Between a motor's stator housing and its brake housing we need a dividing piece that joins the two and keeps brake dust out of the winding. It also takes the protective earth.

Call the stator housing's rear face zero, with distances toward the brake. The stator housing is bored 56 mm. The brake housing starts at 4 mm and is bored 55 mm. Both are 62 mm square with open corner grooves for a bolt key. Four M3 screws cross the joint at (±27, ±15.6). A 14 mm shaft turns through the middle at up to 5000 rpm.

On the winding side, an insulating collar, 30.7 mm inside and about 32.7 outside, ends at -0.5. On the brake side, a hub 25 mm across starts at 4, and screw heads at 7.2. The earth lug is an M3 ring on the winding side at (10, 18), and needs bare metal.

The brake passes 2.0 Nm through the joint, and water jets reach it from outside. Make 20,000 a year.

Two spigots, a thin wall and a boss all draw along the shaft, so this is a die casting in A380, turned from both sides. Paint is masked off the fits, the earth pad and both joint faces. The earth reaches the housings through those faces, since the spigots have play and the screws stand in clearance holes, so the housings' faces must be bare too.

The spigots are 56 mm toward the stator and 55 mm toward the brake, 3 mm high, each with a groove that squeezes a 1 mm O-ring by a fifth. The wall between them is 2.4 mm thick and lies from 0.3 to 2.7. That leaves 0.8 mm to the insulating collar and 1.3 mm to the hub.

The shaft passes a 14.8 mm bore with 0.4 mm all round. A 19 mm collar lengthens that gap toward the winding, to make the way harder for dust, and stands inside the insulating collar.

The earth boss has a pad spot faced at -0.2, for a toothed washer to bite into. It runs through to 5 mm on the brake side, which gives the M3 thread 5.2 mm and stays 2.2 mm off the screw heads.

The part in CadQuery (millimetres):

```python
"""Centre plate. Joins the two housings and keeps the brake's dust from the winding."""

import cadquery as cq

FRAME = 62
HALF = FRAME / 2
FLAT = 19.5                 # half the flat between two corner grooves
GROOVE_R, EDGE_R = 6, 1
PLATE_Z = 90.5
BRAKE_Z = 94.5
LOBE_A, LOBE_B = 27, 15.6   # screws stand in the lobes beside the grooves
TIES = [(i * LOBE_A, j * LOBE_B) for i in (1, -1) for j in (1, -1)]
M3 = 3
M3_CLEAR = 3.4
REGISTER_D, SPIGOT_H, SPIGOT_PLAY, SPIGOT_BORE = 55, 3, 0.04, 51
SEAL_AT = 0.6
SEAL_W = 1.3
SEAL_DEPTH = 0.8
LEAD_IN = 0.3
STOCK = 0.5                 # machining stock on the die castings
FRONT_DRAFT = 1.4
STATOR_D = 56
WEB_Z, WEB_T, DUST_BORE, DUST_COLLAR_D = 0.3, 2.4, 14.8, 19
EARTH_AT, EARTH_PAD_D, EARTH_PAD_Z = (10, 18), 7, -0.2      # the pad is spot faced and masked, and the toothed washer bites into it
EARTH_BOSS_END = 5


def half_section(corners, rounded=(), radius=1):
    """Section through (diameter, z) corners, to revolve about Z; the corners numbered in rounded get the radius."""
    points = [(d / 2, z) for d, z in corners]
    s = cq.Sketch().polygon(points + points[:1])
    for k in rounded:
        s = s.reset().vertices(cq.selectors.NearestToPointSelector((*points[k], 0))).fillet(radius)
    return cq.Workplane("XZ").placeSketch(s.reset())


def frame_outline():
    """The square frame with a groove at each corner, through which a key reaches the mounting bolts."""
    inner = FLAT + 1
    return (
        cq.Sketch()
        .rect(FRAME, FRAME)
        .rarray(2 * FLAT + HALF, 2 * FLAT + HALF, 2, 2)
        .rect(HALF, HALF, mode="s")
        .reset()
        .vertices(cq.selectors.BoxSelector((-inner, -inner, -1), (inner, inner, 1)))
        .fillet(GROOVE_R)
        .reset()
        .vertices(">X or <X or >Y or <Y")
        .fillet(EDGE_R)
        .reset()
    )


def cast_spigot(d, face, way):
    """A spigot as cast, with stock, draft and a radius at its root; it stands on a face toward way (1 or -1)."""
    corners = [(0, 0), (d + 3.6, 0), (d + 3.6, STOCK), (d + 1.2, STOCK), (d + 0.8, SPIGOT_H + STOCK), (0, SPIGOT_H + STOCK)]
    return half_section([(d, face + way * z) for d, z in corners], (3,), 0.8).revolve()


def spigot_cut(bore, face, way):
    """What the lathe takes round a spigot that stands on a face toward way (1 or -1): face, O-ring groove, lead-in, end."""
    d, floor = bore - SPIGOT_PLAY, bore - 2 * SEAL_DEPTH
    corners = [(90, 0), (d, 0), (d, SEAL_AT), (floor, SEAL_AT), (floor, SEAL_AT + SEAL_W), (d, SEAL_AT + SEAL_W), (d, SPIGOT_H - LEAD_IN),
               (d - 2 * LEAD_IN, SPIGOT_H), (bore - 7, SPIGOT_H), (bore - 7, SPIGOT_H + 1), (90, SPIGOT_H + 1)]
    return half_section([(d, face + way * z) for d, z in corners]).revolve()


def centre_plate_casting():
    t = BRAKE_Z - PLATE_Z
    low, high, back = -SPIGOT_H - STOCK, t + SPIGOT_H + STOCK, WEB_Z + WEB_T
    frame = (
        cq.Workplane("XY", origin=(0, 0, -STOCK))
        .placeSketch(frame_outline())
        .extrude(t + 2 * STOCK, taper=FRONT_DRAFT)
    )
    hollow = half_section(
        [(0, low), (SPIGOT_BORE + 1, low), (SPIGOT_BORE + 0.2, WEB_Z), (DUST_COLLAR_D + 0.4, WEB_Z), (DUST_COLLAR_D, -2), (DUST_BORE - 0.6, -2),
         (DUST_BORE - 1, WEB_Z), (DUST_BORE - 0.6, back), (SPIGOT_BORE - 0.8, back), (SPIGOT_BORE, high), (0, high)], (2, 3, 8)).revolve()
    pad_h = WEB_Z - EARTH_PAD_Z + STOCK
    pad = cq.Solid.makeCone(EARTH_PAD_D / 2, EARTH_PAD_D / 2 + 0.1, pad_h, cq.Vector(*EARTH_AT, WEB_Z - pad_h))
    boss = cq.Solid.makeCone(EARTH_PAD_D / 2 + 0.1, EARTH_PAD_D / 2 - 0.3, EARTH_BOSS_END - WEB_Z, cq.Vector(*EARTH_AT, WEB_Z))
    return (
        frame
        .union(cast_spigot(STATOR_D, 0, -1))
        .union(cast_spigot(REGISTER_D, t, 1))
        .cut(hollow)
        .union(cq.Workplane(obj=pad))
        .union(cq.Workplane(obj=boss))
    )


earth = cq.Workplane("XY", origin=(*EARTH_AT, EARTH_PAD_Z))

result = (
    centre_plate_casting()
    .cut(spigot_cut(STATOR_D, 0, -1))
    .cut(spigot_cut(REGISTER_D, BRAKE_Z - PLATE_Z, 1))
    .copyWorkplane(cq.Workplane("XY", origin=(0, 0, BRAKE_Z - PLATE_Z + SPIGOT_H)))
    .pushPoints([(0, 0)])
    .hole(DUST_BORE)
    .pushPoints(TIES)
    .hole(M3_CLEAR)
    .cut(earth.circle(M3 / 2).extrude(2 * EARTH_BOSS_END))
    .cut(earth.circle(EARTH_PAD_D / 2 + STOCK).extrude(-2 * STOCK))
)
```
